In a drone's direct-drive motor this part stands still, carrying the stator outside and the shaft's bearings inside. It stands in a round recess in the pod's roof, 33.05 mm wide and 1 mm deep, and four M3 screws reach it from below on a 24 mm circle. From its foot, the stator's 30 mm bore begins at 6 mm and its core is 8 mm high; the rotor leaves 18 mm of height in all. Two ball bearings, 6 × 15 × 5 mm, carry a 6 mm shaft at up to 4,300 rpm, with the upper one's top 16 mm above the foot. A spacer 5.9 mm long stands between their outer rings, and a clip under the lower bearing keeps the shaft from rising. The propeller pulls the shaft up with 48 N, and peak torque is 1.45 N m. 900 are needed a year.

Stator and shaft must share one axis, or the air gap becomes uneven. I turn the part from 6061-T6 and put both bearings in a single straight bore, so they can't be out of line with each other. The bore is held to 15 N7, which grips the outer rings.

At the top it narrows to 13 mm and leaves a lip 1 mm thick. The propeller's pull ends there: 48 N over π × 15 × 1 mm is 1 MPa in shear. The lower end is open, so both bearings go in from below.

Outside, a foot 33 mm across and 6 mm high fits the recess. Above it a seat of 29.96 mm takes the stator, which rests on the 1.5 mm step and is bonded on.

Four M3 threads, 7 mm deep, enter from below. Between them, four 4.5 mm holes run right through and save about 3 g.

The part in FreeCAD (millimetres):

```python
"""Motor base. Its foot stands at z = 18, not at z = 0; the top is up."""

import math
import FreeCAD as App
import Part
from FreeCAD import Vector

MOTOR_PCD = 24
BASE_Z = (18, 35)
BASE_D = 33
STATOR_BORE = 30
STACK_Z = (24, 32)
BEARING, BEARING_Z = (6, 15, 5), (18.1, 29)  # 696 with C3 clearance


def discs(d, places, start, end):
    """Cylinders of diameter d at places (x, y), from z = start to z = end."""
    return [Part.makeCylinder(d / 2, end - start, Vector(x, y, start)) for x, y in places]


def polar(angle, r):
    a = math.radians(angle)
    return (r * math.cos(a), r * math.sin(a))


def turned(*corners):
    """Revolves corners (radius, z) about z."""
    points = [Vector(r, 0, z) for r, z in corners]
    face = Part.Face(Part.makePolygon(points + points[:1]))
    return face.revolve(Vector(0, 0, 0), Vector(0, 0, 1), 360)


MOTOR_SCREWS = [polar(45 + 90 * k, MOTOR_PCD / 2) for k in range(4)]
SHOULDER_Z, SEAT_R = BEARING_Z[1] + BEARING[2], STATOR_BORE / 2 - 0.02
BASE_FOOT = [(BASE_D / 2 - 0.3, BASE_Z[0]), (BASE_D / 2, BASE_Z[0] + 0.3), (BASE_D / 2, STACK_Z[0])]
BASE_SEAT = [(SEAT_R - 0.5, BASE_Z[1]), (SEAT_R, BASE_Z[1] - 0.5), (SEAT_R, STACK_Z[0])]
BORE_R = BEARING[1] / 2 - 0.006
BASE_BORE = [(BORE_R + 0.3, BASE_Z[0]), (BORE_R, BASE_Z[0] + 0.3), (BORE_R, SHOULDER_Z), (6.5, SHOULDER_Z), (6.5, BASE_Z[1])]
BASE_HOLE_D, BASE_HOLES, BASE_TAP_Z = 4.5, [polar(90 * k, 11.3) for k in range(4)], BASE_Z[0] + 7


def make_base_blank():
    return turned(*BASE_FOOT, *reversed(BASE_SEAT), *reversed(BASE_BORE))


blank = make_base_blank()
screws = discs(3, MOTOR_SCREWS, BASE_Z[0], BASE_TAP_Z)
holes = discs(BASE_HOLE_D, BASE_HOLES, *BASE_Z)

result = blank.cut(screws + holes)
Part.show(result)
```
